- Holds one end of a fixed axle for chain sprockets, under the top plate of a lifting column.
- Datum: the axle's nominal axis. The top plate's flat underside is 115 mm above.
- The axle's end is 29.93 mm in diameter and offers 21 mm of length. It goes in from the outer side, then down, with its sprockets on.
- Chains are tightened by raising the axle, from 9 mm below the datum to 6 mm above. An M12 screw through the axle pushes downward for this; it needs a footing 30 mm below the datum.
- Load: 12 kN down, if one of two lifting cylinders fails.
- Room: 82 mm on the inner side, 77 mm on the outer.
- 240 a year.

The axle must drop in from above yet hang from above, so the part is a hook: a stem on the inner side and a fork open at the top. It is one flat piece of 15 mm S235, laser cut and welded under the top plate.

The fork is 30.2 mm wide, which guides the axle while it is jacked. Its floor lies 24 mm down, so the axle can sink 9 mm. In the floor a notch, 13 mm wide, takes the screw's tip 30 mm down and keeps it from wandering.

The load hangs 45 mm beside the stem's middle. With a stem 60 mm wide, 12 kN gives 60 MPa in bending and 13 MPa in tension, a third of the yield stress. Below the notch 45 mm of steel remains. The hook is symmetrical through its thickness, so it fits either end of the axle.

The model, in build123d:

```python
"""Axle hanger. A hook with its origin on the upper axle, which is jacked up (+y) to tension the upright chains."""

from build123d import *

CUT = Mode.SUBTRACT
CHAIN_12B = (19.05, 12.07, 11.7, 16.1, 20)
COLUMN_UNDER = 40
COLUMN_TOP = 2340
COLUMN_PLATE_T = 20
UPRIGHT_Z = (COLUMN_UNDER + COLUMN_PLATE_T, COLUMN_TOP - COLUMN_PLATE_T)
LEVEL_Z = 300
LEVEL_SPAN = 100 * CHAIN_12B[0]
BOX_SIDE_T = 15
AXLE_JACK_REACH = 30
FORK_W = 30.2
FORK_FLOOR = 24
FORK_NOTCH = 13
HANGER_BACK, HANGER_LIP, HANGER_UNDER = 75, (45, 20), 75  # from the upper axle


def mirrored(half):
    return [*half, *((-x, y) for x, y in reversed(half))]


def block(x, y, z, mode=Mode.ADD):
    """A box between pairs of coordinates; a single number is a width about zero."""
    spans = [sorted(v) if isinstance(v, tuple) else (-v / 2, v / 2) for v in (x, y, z)]
    with Locations(tuple(low for low, _ in spans)):
        Box(*(high - low for low, high in spans), align=Align.MIN, mode=mode)


def profile(points, t, plane=Plane.XY, radius=0, mode=Mode.ADD):
    with BuildSketch(plane) as outline:
        Polygon(*points, align=None)
        if radius:
            fillet(outline.vertices(), radius)
    extrude(outline.sketch, t, dir=plane.z_dir, mode=mode)


def axle_fork(mouth):
    """The slot for an axle, open toward +y, with a notch for the tip of its jack screw."""
    return mirrored([(FORK_W / 2, mouth), (FORK_W / 2, -FORK_FLOOR), (FORK_NOTCH / 2, -FORK_FLOOR), (FORK_NOTCH / 2, -AXLE_JACK_REACH)])


with BuildPart() as p:
    block((-HANGER_BACK, -FORK_W / 2), (0, UPRIGHT_Z[1] - LEVEL_Z - LEVEL_SPAN), BOX_SIDE_T)
    block((-HANGER_BACK, HANGER_LIP[0]), (-HANGER_UNDER, HANGER_LIP[1]), BOX_SIDE_T)
    profile(axle_fork(HANGER_LIP[1]), BOX_SIDE_T, Plane.XY.offset(-BOX_SIDE_T / 2), mode=CUT)

result = p.part
```
